Upper half of a drone's plug-in battery case. The pack weighs 120 g, slides in from the tail and must stay there in an 11 g landing. A thumb releases it. Datum: x from the middle, y aft, z up from the ground, in mm.
- The lower half meets it at z 35.1, with pins 1.3 across and 2 high at (±14, 12) and (±17.3, 86).
- Inside: cells up to z 44.0 that need 1.5 to swell, and an upright board 30 wide and 1 thick from y 14.6, up to z 45.7. Its 14 x 6 socket faces forward at z 35.1.
- The bay is 33.2 wide, with its roof at z 47.2. A groove 2 wide at x 6 rises to z 48.4. From y 63.4 to its end at y 78, the roof rises to z 50.7 over a width of 14.6.
- The tail wall's inner face is at y 82.4. Above x ±7.3 its opening ends at z 50.6. Beside that it ends at z 47.1, and its sill is flat, at z 23.3.
- The pack must not go in upside down.
- 60,000 a year.

The case needs thin walls, a spring catch and a key, all of which ABS gives in one moulding. Walls are 1.1 mm, and 1.3 mm at the tail. The tail's two corners are solid, about 3.5 mm thick above their pin holes, so the first mouldings must be checked there for sink marks. The inner roof lies at z 45.8 and leaves the cells 1.8 mm to swell.

The latch is a tongue 14 mm wide, rooted at y 68, that stands above the closed lid. So swelling cells can't jam it, and the lid under it stops the thumb before the tongue is overbent. Its barb rises to z 51.6, 1.0 mm above the opening's edge, and bears on the tail wall. The steep face holds the 0.12 x 11 x 9.81 = 13 N of a landing. The gap under the tongue grows from 1.4 to 2.2 mm, enough to free the barb. The thumb's force is to be tested. One slide forms that gap.

A rib at x 6, 1.3 mm high, runs in the bay's groove. Upside down it finds none, and the pack stays out. Ribs inside form a slot for the board. The rear pin holes are looser than the front ones, to allow for shrinkage.

CAD program (CadQuery, mm):

```python
"""Battery lid."""

import math
import cadquery as cq

WALL = 1.5
DRAFT = 1
PLAY = 0.1
SEAM = 54
REAR_SEAM = 23.3
TAIL_Y = 84
BATTERY_W, BATTERY_H, BATTERY_Y, BATTERY_Z, BATTERY_WALL, BATTERY_CAP = 32.8, 23.6, 9.6, REAR_SEAM, 1.1, 4.6
BATTERY_NOSE = 1
CASE_PINS, CASE_PIN_D, CASE_PIN_H = [(14, 12), (17.3, 86)], 1.3, 2  # they line up tray and lid while the seam is bonded; the rear pair has more play, for the halves' shrinkage
KEY_RIB_X, KEY_RIB_W, KEY_RIB_H = 6, 1.2, 1.3  # on the lid only: upside down, the pack doesn't enter the mouth
LATCH_W = 14
LATCH_ROOT = 68
LATCH_H = 1.2
RIDGE_H = 3
LATCH_TOP, LATCH_GAP = BATTERY_Z + BATTERY_H + 3.5, (1.4, 2.2)  # the tongue stands over the closed lid: the gap at its root and at its end. An estimated 5 to 6 N free it, still to be tested
CONTACT_W, CONTACT_H = 14, 6


def lean(height, angle=DRAFT):
    return abs(height) * math.tan(math.radians(angle))


def rect(x0, x1, y0, y1):
    return [(x0, y0), (x1, y0), (x1, y1), (x0, y1)]


def symmetric(half):
    return [*half, *((-x, y) for x, y in reversed(half) if x)]


def inset(points, d):
    """The polygon with each side moved inward by d."""
    ring = [cq.Vector(x, y, 0) for x, y in points]
    way = math.copysign(1, sum(a.cross(b).z for a, b in zip(ring, ring[1:] + ring[:1])))
    out = []
    for before, p, after in zip(ring[-1:] + ring[:-1], ring, ring[1:] + ring[:1]):
        m, n = (cq.Vector(0, 0, way).cross(e).normalized() for e in (p - before, after - p))
        out.append((p + (m + n) * (d / (1 + m.dot(n)))).toTuple()[:2])
    return out


def block(points, z0, z1, draft=DRAFT):
    """A prism that has this outline at z0 and narrows toward z1 by the draft."""
    return (
        cq.Workplane("XY", origin=(0, 0, z0))
        .polyline(points).close()
        .workplane(offset=z1 - z0)
        .polyline(inset(points, lean(z1 - z0, draft))).close()
        .loft(ruled=True)
    )


def peg(at, d, z0, z1, draft=DRAFT):
    """A round that has this diameter at z0 and narrows toward z1 by the draft."""
    return cq.Workplane(obj=cq.Solid.makeCone(d / 2, d / 2 - lean(z1 - z0, draft), z1 - z0, cq.Vector(*at, z0), cq.Vector(0, 0, 1)))


def across(points, half=60):
    """A side view in y and z, carried through the whole width."""
    return cq.Workplane("YZ").polyline(points).close().extrude(half, both=True)


BATTERY_MID, BATTERY_TOP, BATTERY_END = BATTERY_Z + BATTERY_H / 2, BATTERY_Z + BATTERY_H, TAIL_Y + BATTERY_CAP
BATTERY_PLAN = symmetric([(BATTERY_W / 2 - 0.4, BATTERY_Y), (BATTERY_W / 2, BATTERY_Y + 0.8), (BATTERY_W / 2, TAIL_Y + 0.4), (19.8, TAIL_Y + 0.4), (19.4, BATTERY_END - 1.6), (16.5, BATTERY_END)])
BATTERY_ROOM = rect(BATTERY_WALL - BATTERY_W / 2, BATTERY_W / 2 - BATTERY_WALL, BATTERY_Y + BATTERY_WALL, BATTERY_END - 1.3)
CONTACT_Z = BATTERY_MID
PACK_BOARD_Y = BATTERY_Y + 5
PACK_RIB_X = 13.2
LATCH_CATCH = TAIL_Y - lean(SEAM - LATCH_TOP) - WALL - 0.3


def nose_chamfer(y, z, size):
    """Takes the edge at y and z off the pack's front."""
    return across([(y - 1, z - size - 1), (y + size + 1, z + 1), (y - 1, z + 1)])


def under_latch(end):
    """The lower edge of the latch's tongue in side view, from its root to y = end."""
    first, last = LATCH_GAP
    return [(LATCH_ROOT, BATTERY_TOP + first), (end, BATTERY_TOP + first + (last - first) * (end - LATCH_ROOT) / (BATTERY_END - LATCH_ROOT))]


floor = BATTERY_TOP - BATTERY_WALL
room = block(BATTERY_ROOM, BATTERY_MID, floor, 0.6).cut(nose_chamfer(BATTERY_Y + BATTERY_WALL, floor, BATTERY_NOSE / 2))
lid = block(BATTERY_PLAN, BATTERY_MID, BATTERY_TOP, 0.6).cut(nose_chamfer(BATTERY_Y, BATTERY_TOP, BATTERY_NOSE)).cut(room)

# The board stands in a slot between two ribs on each side, which take the plugs' forces
for y in (PACK_BOARD_Y - 1.4, PACK_BOARD_Y + 1.05):
    board_rib = block(rect(PACK_RIB_X, BATTERY_W / 2 - 0.4, y, y + 1.35), (BATTERY_TOP + floor) / 2, BATTERY_MID + 1, 0.5)
    lid = lid.union(board_rib).union(board_rib.mirror("YZ"))

room_prism = cq.Workplane("XY", origin=(0, 0, BATTERY_MID)).polyline(BATTERY_ROOM).close().extrude(BATTERY_H / 2)
boss = peg(CASE_PINS[0], CASE_PIN_D + 2, BATTERY_MID, floor + 0.2, -0.6).intersect(room_prism)
lid = lid.union(boss).union(boss.mirror("YZ"))

socket_window = cq.Workplane("XY", origin=(0, BATTERY_Y + 0.5, CONTACT_Z)).box(CONTACT_W + 0.2, 3, CONTACT_H + 0.2)
lid = lid.cut(socket_window)
for at, play in zip(CASE_PINS, (PLAY, 3 * PLAY)):
    pin_hole = peg(at, CASE_PIN_D + play, BATTERY_MID, BATTERY_MID + CASE_PIN_H + 4, 0.6)
    lid = lid.cut(pin_hole).cut(pin_hole.mirror("YZ"))

end, ridge = BATTERY_END - 0.2, TAIL_Y + 1.6
barb = [(LATCH_CATCH, LATCH_TOP), (LATCH_CATCH, LATCH_TOP + LATCH_H), (LATCH_CATCH - 0.5, LATCH_TOP + LATCH_H), (LATCH_CATCH - 3, LATCH_TOP)]
thumb = [(end, LATCH_TOP + RIDGE_H - 0.4), (end - 0.4, LATCH_TOP + RIDGE_H), (ridge + 0.3, LATCH_TOP + RIDGE_H), (ridge, LATCH_TOP)]
root = [(LATCH_ROOT - 2, LATCH_TOP), (LATCH_ROOT - 4.5, BATTERY_TOP - 0.3), (LATCH_ROOT, BATTERY_TOP - 0.3)]
rib = [(BATTERY_Y + BATTERY_NOSE + 0.1, BATTERY_TOP - 0.3), (LATCH_ROOT - 1, BATTERY_TOP - 0.3), (LATCH_ROOT - 1, BATTERY_TOP + KEY_RIB_H), (BATTERY_Y + BATTERY_NOSE + 0.4, BATTERY_TOP + KEY_RIB_H)]

# The latch is a tongue with a barb and a thumb ridge. The lid under it is shut, and is its stop; the cells keep all of their room to swell
lid = lid.union(across([*under_latch(end), *thumb, *barb, *root], LATCH_W / 2))
lid = lid.union(across(rib, KEY_RIB_W / 2).translate((KEY_RIB_X, 0, 0)))

result = lid
```
